Inside each leg of the platform a long ball screw turns within a hollow steel rod, and its free end needs steadying so that it cannot whip against the rod.

The screw ends in a 10 mm tip, with 8 mm between its shoulder and a retaining ring. The rod's bore is reamed to 22. The rod slides over the tip through a 250 mm stroke, at up to 250 mm/s, and does not turn; the screw turns at up to 3,000 rpm. Bearings at the screw's foot and the ball nut already hold its line, so your part must not force it to another. It carries only the side load of the screw's own weight and whip, with some grease about. Make 240 a year.

Something must rub here, on the tip or in the bore, so I choose acetal: it slides on steel with little grease and does not score the rod.

The ring is 21.5 across in the 22 bore. That 0.25 all round stops a whip early, but leaves the screw's line to its bearings and nut. A tighter guide would act as a third bearing and bend the screw.

The bore is 10.1 on the 10 mm tip, and the length is 7.8 in a space of 8. The ring is therefore free to turn with the screw or to stand still. If it turns along, it rubs in the rod at π × 0.0215 × 50 = 3.4 m/s, under a very small load.

Chamfers of 0.5 at both ends help it into the rod. It is turned from bar.

The model, in CadQuery:

```python
"""Tip guide."""

import cadquery as cq

TIP_D = 10
TIP_GUIDE_L, TIP_PLAY = 8, 0.5  # the space between shoulder and retaining ring; the play across the rod's bore
ROD_BORE = 22
LEAD_IN = 0.5


TIP_GUIDE_SIZES = (ROD_BORE - TIP_PLAY, TIP_D + 0.1, TIP_GUIDE_L - 0.2)
outer, inner, length = TIP_GUIDE_SIZES

result = (
    cq.Workplane("XY")
    .circle(outer / 2)
    .circle(inner / 2)
    .extrude(length)
    .faces("<Z or >Z")
    .edges()
    .chamfer(LEAD_IN)
)
```
